Design the outline and holes of the main circuit board of a small quadcopter. Datum: craft centre; x left, y rearward; mm.

- It floats on four grommets centred 15.56 from the datum, on the x and y axes. Each has a 3.6 waist, 4.6 lips and a groove for a 0.8 board.
- Four rotor rings, 35 across their lips, stand at (±22.5, ±22.5). The board goes in between them from above, and two 0.55 motor leads must come up past its edge beside each ring.
- The battery socket hangs underneath, centred at (0, 20.25). Its two 0.5 pins, 2.0 apart, stand at y 19.7.
- Each motor has a two-pin socket on top, with 0.3 pins 1.25 apart.
- One receiver antenna wire is soldered in.
- The controller and sensors need most of a 25 x 25 area.
- 200,000 a year.

The grommets set the thickness, 0.8 mm, and their places form a 22 mm square turned by 45 degrees. I turn the board with them. A 26 mm square then keeps its edges 18.8 mm from the rotor axes, 1.3 mm outside the lips, and the motor leads rise through that gap.

FR4 is the usual circuit laminate; boards are made in panels and routed to outline. At each corner an ear of 2.8 mm radius leaves 1 mm of laminate round the 3.6 mm hole. Inside corners have a 1 mm radius, for the router.

A tapered tongue runs back between the rear rings to y = 21.8 and carries the battery socket, whose pins pass through 0.75 mm holes. The motor sockets sit near the edges facing their rotors, with 0.5 mm holes. The antenna wire has a 0.6 mm hole.

The part in CadQuery (millimetres):

```python
"""Flight board, in its own axes about the craft's centre, with its underside at z = 0. In the craft it is turned 45 degrees anticlockwise, seen from above."""

import cadquery as cq

ARM = 22.5  # the motors stand on a 45 square
ROTORS = [("front left", ARM, -ARM, -1, 57), ("rear left", ARM, ARM, 1, 14), ("rear right", -ARM, ARM, -1, 22), ("front right", -ARM, -ARM, 1, 78)]
BOARD_SIDE = 26.0
BOARD_HOLES = 22.0
BOARD_T = 0.8
BOARD_TURN = 45
GROMMET_WAIST = 3.6
WIRE_HOLE = 0.6
EAR_R, INSIDE_R = 2.8, 1.0  # an ear round each grommet
TONGUE = [(5.9, 12.0), (3.6, 21.8)]  # half width and y in the craft: it carries the battery socket on its underside
MOTOR_SOCKET_AT = (5.2, -10.0)
RADIO_PAD = (-11.6, -4.5)
PH_Y = 20.25
PH_LEGS, PICO_LEGS = (2.0, 0.55, 0.5, 0.75), (1.25, 0.45, 0.3, 0.5)  # pitch, row's offset from the middle, thickness, hole in the board


def turn(angle):
    return cq.Location((0, 0, 0), (0, 0, 1), angle)


def motor_place(n, point):
    """A place given for the front left motor, on the edge that faces rotor n (from 0), in the flight board's axes."""
    return turn(90 * n) * cq.Location((-ROTORS[n][3] * point[0], point[1], 0))


POWER_PLACE = turn(-BOARD_TURN) * cq.Location((0, PH_Y, 0))  # in the flight board's axes


def leg_places(legs):
    pitch, row, _, _ = legs
    return [cq.Location((side * pitch / 2, -row, 0)) for side in (-1, 1)]


ears = cq.Workplane("XY").rarray(BOARD_HOLES, BOARD_HOLES, 2, 2).circle(EAR_R).extrude(BOARD_T)

tongue = (
    cq.Workplane("XY")
    .polyline(TONGUE + [(-x, y) for x, y in TONGUE[::-1]])
    .close()
    .extrude(BOARD_T)
    .rotate((0, 0, 0), (0, 0, 1), -BOARD_TURN)
)

board = (
    cq.Workplane("XY")
    .box(BOARD_SIDE, BOARD_SIDE, BOARD_T, centered=(True, True, False))
    .edges("|Z")
    .fillet((BOARD_SIDE - BOARD_HOLES) / 2)
    .union(ears)
    .union(tongue)
    .edges("|Z")
    .fillet(INSIDE_R)
)

grommet_holes = cq.Workplane("XY").rarray(BOARD_HOLES, BOARD_HOLES, 2, 2).circle(GROMMET_WAIST / 2).extrude(BOARD_T)
radio_hole = cq.Workplane("XY").pushPoints([RADIO_PAD]).circle(WIRE_HOLE / 2).extrude(BOARD_T)
motor_holes = (
    cq.Workplane("XY")
    .pushPoints([motor_place(n, MOTOR_SOCKET_AT) * leg for n in range(4) for leg in leg_places(PICO_LEGS)])
    .circle(PICO_LEGS[3] / 2)
    .extrude(BOARD_T)
)
power_holes = (
    cq.Workplane("XY")
    .pushPoints([POWER_PLACE * leg for leg in leg_places(PH_LEGS)])
    .circle(PH_LEGS[3] / 2)
    .extrude(BOARD_T)
)

result = board.cut(grommet_holes).cut(radio_hole).cut(motor_holes).cut(power_holes)
```
